Each drive wheel of a cleaning robot swings on an arm under a fixed hood. Design the left one. Datum: robot axis at floor level; x left, y rearward, z up.
- Stands on the chassis at z 21, round the wheel well, which runs from x 79.6 to 115.8, narrows to x 104 behind y 38.2 and ends at y 54.3. Screws at (73, −46.5), (111, 46.5), (92, 61), (110.4, −47.2).
- The arm's lug, x 83.7 to 103.3, turns on a 3 × 28 mm pin at y −46.2, z 25. It drops 20 degrees.
- With the wheel up, the arm's guard reaches z 64.8, and a pad at y 19 stops at z 66, pushing with 10 N, 40 N in shocks.
- With the wheel down, a finger at x 86.5 to 101.5 must stop upright at y −22, z 59, and press a microswitch.
- A 7 mm spring pulls 6.5 N from the arm to y 36, at x 109.6, z 60.5. It is fitted last, from above.
- The motor, 24.4 mm across at y −28, z 41, sticks out inboard. Outboard, in line with it, the arm's gear cover is 27.3 mm across and reaches x 114.3.
- The right hood is this one's mirror image, and cables cross its top. Nothing above z 71.
- 150,000 a year.

So many fixed points in one place suit a single ABS injection moulding with 1.6 mm walls. Its roof is the upper stop, at z 66. Below the roof hang a rib that stops the finger and two bosses for the microswitch. The spring's rear hook juts from the cross wall where the hood narrows.

Two cheeks hold the pivot pin on either side of the lug, each gripping about 4 mm of it. Gussets run from them up into the front wall. The pin's bore is blind inboard and open outboard, so one slide forms both seats and the pin goes in from outside. The head of the screw at (110.4, −47.2) then shuts it in.

A slot in the roof, with leaning sides, lets the spring drop onto its hooks from above, and a beam beside the slot stiffens the roof there. A notch in the inboard wall clears the motor. Short ribs on the roof end at z 70.8; on the right hood they guide the cables.

The gear cover sets the radius of the front outer corner: 3.2 mm inside and 4.8 mm outside, at the foot. With the wheel up, the cover's edge passes the corner at z 41 with a gap of about 0.4 mm; with 4.2 mm inside it would touch.

The part in CadQuery (millimetres):

```python
"""Left hood."""

import math
import cadquery as cq

WALL = 2
THIN = 1.6
DRAFT = 0.6
GAP = 0.2
SHUT_OFF = 3.5  # the lean of faces on which the halves of a mould shut
SMALL = (1.7, 2.4, 4.6)
WELL_X, WELL_Y = (79.6, 104, 115.8), (-15, 38.2, 54.3)
PIVOT = (-46.2, 25)
ROOM_X = 103.3
LUG_X = 83.7
SPRING_X, SPRING_Y, SPRING_Z, SPRING_D, SPRING_WIRE = 109.6, (-29, 36), 60.5, 7, 0.7  # its loops bear at SPRING_Y
HOOK_T, HOOK_H, HORN_L, HOOK_GAP = 2.2, 4.8, 3, 1.4
STOP_Y = -22
STOP_Z = 59
STOP_X = (97.4, 101)
HOOD_Z, HOOD_ROOF_Z, HOOD_FRONT_Y = 21, 66, -42.7
HOOD_SCREWS = [(73, -46.5), (111, 46.5), (92, 61), (110.4, -47.2)]  # the head of the last one shuts the pivot pin in
HOOD_CREST_Z, CABLE_LANE = 70.8, (88.4, 98.6)
SWITCH_HOLES = [(3.25, 0), (-3.25, 0)]
SWITCH_REACH = 6.2
SWITCH_PUSH = 0.9
DROP_SWITCH, SWITCH_Z = (88.5, STOP_Y - SWITCH_PUSH + SWITCH_REACH), 61.5
SWITCH_SCREWS = [(DROP_SWITCH[0] + x, DROP_SWITCH[1]) for x, _ in SWITCH_HOLES]


def outline(*corners):
    """A polygon; a third number rounds that corner."""
    points = [c[:2] for c in corners]
    sketch = cq.Sketch().polygon([*points, points[0]])
    for c in corners:
        if len(c) > 2 and c[2]:
            corner = cq.selectors.NearestToPointSelector((c[0], c[1], 0))
            sketch = sketch.vertices(corner).fillet(c[2]).reset()
    return sketch


def rect(x0, x1, y0, y1, radius=0, grow=0):
    r = radius and radius + grow
    return outline(
        (x0 - grow, y0 - grow, r),
        (x1 + grow, y0 - grow, r),
        (x1 + grow, y1 + grow, r),
        (x0 - grow, y1 + grow, r),
    )


def symmetric(*corners):
    """A polygon from its corners on the +x side."""
    return outline(*corners, *[(-c[0], *c[1:]) for c in reversed(corners)])


def slot(a, b, width, start, end):
    """A slot-shaped plate whose round ends are centred on a and b."""
    middle = ((a[0] + b[0]) / 2, (a[1] + b[1]) / 2, start)
    angle = math.degrees(math.atan2(b[1] - a[1], b[0] - a[0]))
    return cq.Workplane("XY", origin=middle).slot2D(math.dist(a, b) + width, width, angle).extrude(end - start)


def prism(sketch, start, end, draft=DRAFT, on="XY"):
    """Extrudes along the plane's normal from start to end, narrowing by the draft."""
    return cq.Workplane(on).workplane(offset=start).placeSketch(sketch).extrude(end - start, taper=draft)


def holes(spots, start, end, d):
    return cq.Workplane("XY", origin=(0, 0, start)).pushPoints(spots).circle(d / 2).extrude(end - start)


def seen_from_front(sketch, y0, y1):
    """Extrudes an (x, z) sketch from y0 to y1."""
    return prism(sketch, -y0, -y1, 0, "XZ")


def seen_from_side(sketch, x0, x1):
    """Extrudes a (y, z) sketch from x0 to x1."""
    return prism(sketch, x0, x1, 0, "YZ")


def lean(height, angle=DRAFT):
    return height * math.tan(math.radians(angle))


def well_plan(front, grow=0, nose=0):
    """The left wheel well: wide at the gear case, narrow behind it."""
    (inner, narrow, outer), (_, step, rear) = WELL_X, WELL_Y
    r = 0.8 + grow
    return outline(
        (inner - grow, front, r),
        (outer + grow, front, nose or r),
        (outer + grow, step + grow, r),
        (narrow + grow, step + grow, 1 if grow else 3),
        (narrow + grow, rear + grow, r),
        (inner - grow, rear + grow, r),
    )


def hood_plan(wall=0):
    return well_plan(HOOD_FRONT_Y - wall, 0.3 + wall, 3.2 + wall)  # a nose of 4.2 would touch the gear cover


HOOK_POST_Y, HOOK_TOP_Z = SPRING_Y[0] - 2 * HOOK_GAP, SPRING_Z + HOOK_H / 2


def hood_body(wall):
    """The hood's outside with its wall, or without it the room inside."""
    top, rear = HOOD_ROOF_Z + 1.1 * wall, WELL_Y[2] + wall
    back = outline((-60, 0), (rear + 6, 0), (rear + 6, 30), (rear - 3, top, 22 + wall), (-60, top))
    return (
        prism(hood_plan(wall), HOOD_Z, top + 1)
        .intersect(seen_from_side(back, 70, 125))
        .edges()
        .filter(lambda e: e.Center().z > top - 0.01 and e.Length() > 50)
        .fillet(0.6 + 0.9 * wall)
    )


def hood_notches():
    """Ways through the wall for the motor, whose sides and outer face lean, and for the pivot lug, between the cheeks."""
    low, top, half, face = HOOD_Z - 1, HOOD_ROOF_Z - 1.5, 14.5, WELL_X[0] - THIN
    spread = lean(top - low, SHUT_OFF)
    motor = seen_from_side(symmetric((half + spread, low), (half, top, 3)), face - spread, WELL_X[0] + 1).translate((0, -25, 0))
    wedge = seen_from_front(
        outline((face - spread, low), (LUG_X, low), (LUG_X, top + 1), (face, top + 1), (face, top)),
        HOOD_FRONT_Y - 1,
        0,
    )
    lug = outline((LUG_X - 0.4, low), (ROOM_X + 0.4, low), (ROOM_X + 0.15, CHEEK_TOP_Z), (LUG_X - 0.15, CHEEK_TOP_Z))
    return [
        motor.intersect(wedge),
        seen_from_front(lug, HOOD_FRONT_Y + 1, HOOD_FRONT_Y - 9).intersect(cheek_room()),
    ]


def cheek_room():
    """The pivot's cheeks lean at the front, and a gusset runs up from each into the hood's wall."""
    low, knee, nose, back = HOOD_Z - 1, CHEEK_KNEE_Z, PIVOT[0] - 3.4, HOOD_FRONT_Y + 2
    side = outline(
        (nose - lean(knee - low, SHUT_OFF), low),
        (nose, knee),
        (HOOD_FRONT_Y - THIN - GAP, CHEEK_TOP_Z),
        (back, CHEEK_TOP_Z),
        (back, low),
    )
    return seen_from_side(side, 70, 125)


CHEEK_W, CHEEK_KNEE_Z, CHEEK_TOP_Z = 4, PIVOT[1] + 4, 38
PIVOT_PIN_X = LUG_X - 0.2 - CHEEK_W


def hood_pin_holes():
    """The seats of the pivot pin."""
    return cq.Workplane("YZ", origin=(PIVOT_PIN_X, *PIVOT)).circle(3.08 / 2).extrude(140 - PIVOT_PIN_X)


SPRING_SLOT_X = SPRING_X - SPRING_D / 2 - 0.5, SPRING_X + SPRING_D / 2 + 0.5


def spring_way():
    """The slot in the roof through which the spring is hooked on, and the notch for its rear loop."""
    opening = prism(rect(*SPRING_SLOT_X, HOOK_POST_Y - 2, WELL_Y[1] + 4, 1.5, 0.4), HOOD_CREST_Z, HOOK_TOP_Z, SHUT_OFF)
    floor = SPRING_Z - SPRING_WIRE / 2
    blade = symmetric((HOOK_T / 2, floor), (HOOK_T / 2 + lean(HOOK_TOP_Z - floor, SHUT_OFF), HOOK_TOP_Z))
    notch = prism(rect(*SPRING_SLOT_X, SPRING_Y[1], SPRING_Y[1] + HOOK_GAP), HOOK_TOP_Z, floor).intersect(
        seen_from_front(blade, 0, WELL_Y[1]).translate((SPRING_X, 0, 0))
    )
    return [opening, notch]


def make_left_hood():
    stop_x = sum(STOP_X) / 2
    anchors = [
        (WELL_X[0] - 1, PIVOT[0] + 2),
        (WELL_X[1] + 1, WELL_Y[1] + 1),
        (HOOD_SCREWS[2][0], WELL_Y[2] - 1),
        (HOOD_SCREWS[3][0], HOOD_FRONT_Y),
    ]
    hood = hood_body(THIN)
    for a, b in zip(HOOD_SCREWS, anchors):
        hood = hood.union(slot(a, b, 8, HOOD_Z, HOOD_Z + WALL))
    cheeks = ((PIVOT_PIN_X - 1.2, LUG_X + GAP), (ROOM_X - GAP, ROOM_X + 0.4 + CHEEK_W))
    gussets = ((LUG_X - THIN, LUG_X + GAP), (ROOM_X - GAP, ROOM_X + THIN))
    for spans, top in ((cheeks, CHEEK_KNEE_Z), (gussets, CHEEK_TOP_Z)):
        for span in spans:
            block = prism(rect(*span, PIVOT[0] - 5, HOOD_FRONT_Y - 0.5), HOOD_Z, top)
            hood = hood.union(block.intersect(cheek_room()))
    hood = hood.cut(hood_body(0))
    for notch in hood_notches():
        hood = hood.cut(notch)

    # Under the roof: the down stop, the bosses of the switch, a beam beside the slot and the spring's rear hook
    stop = rect(*STOP_X, STOP_Y - lean(HOOD_ROOF_Z - STOP_Z), STOP_Y + WALL)
    stop_rib = rect(stop_x - 0.8, stop_x + 0.8, STOP_Y + 1, STOP_Y + 7)
    for sketch in (stop, stop_rib):
        hood = hood.union(prism(sketch, HOOD_ROOF_Z, STOP_Z - 2.5))
    boss_h = HOOD_ROOF_Z - SWITCH_Z
    bosses = (
        cq.Workplane("XY", origin=(0, 0, HOOD_ROOF_Z))
        .pushPoints(SWITCH_SCREWS)
        .circle((SMALL[2] - 0.2) / 2 + lean(boss_h))
        .extrude(-boss_h, taper=DRAFT)
    )
    hood = hood.union(bosses).cut(holes(SWITCH_SCREWS, SWITCH_Z, HOOD_ROOF_Z + 0.5, 1.55))
    beam = rect(WELL_X[1] + 0.1, SPRING_SLOT_X[0] + 0.3, STOP_Y + 8, WELL_Y[1] + 1.5)
    hood = hood.union(prism(beam, HOOD_ROOF_Z + 0.3, HOOK_TOP_Z - HOOK_H))
    hook = rect(SPRING_X - HOOK_T / 2, SPRING_X + HOOK_T / 2, SPRING_Y[1] - HORN_L, WELL_Y[1] + 1)
    hood = hood.union(prism(hook, HOOK_TOP_Z, HOOK_TOP_Z - HOOK_H))
    for way in spring_way():
        hood = hood.cut(way)

    # On the roof: ribs that guide cables
    for x in CABLE_LANE:
        for y in (0, 20):
            hood = hood.union(prism(rect(x - 0.6, x + 0.6, y, y + 6), HOOD_ROOF_Z + 1, HOOD_CREST_Z))
    return hood.cut(holes(HOOD_SCREWS, HOOD_Z, HOOD_Z + WALL, SMALL[1])).cut(hood_pin_holes())


result = make_left_hood()
```
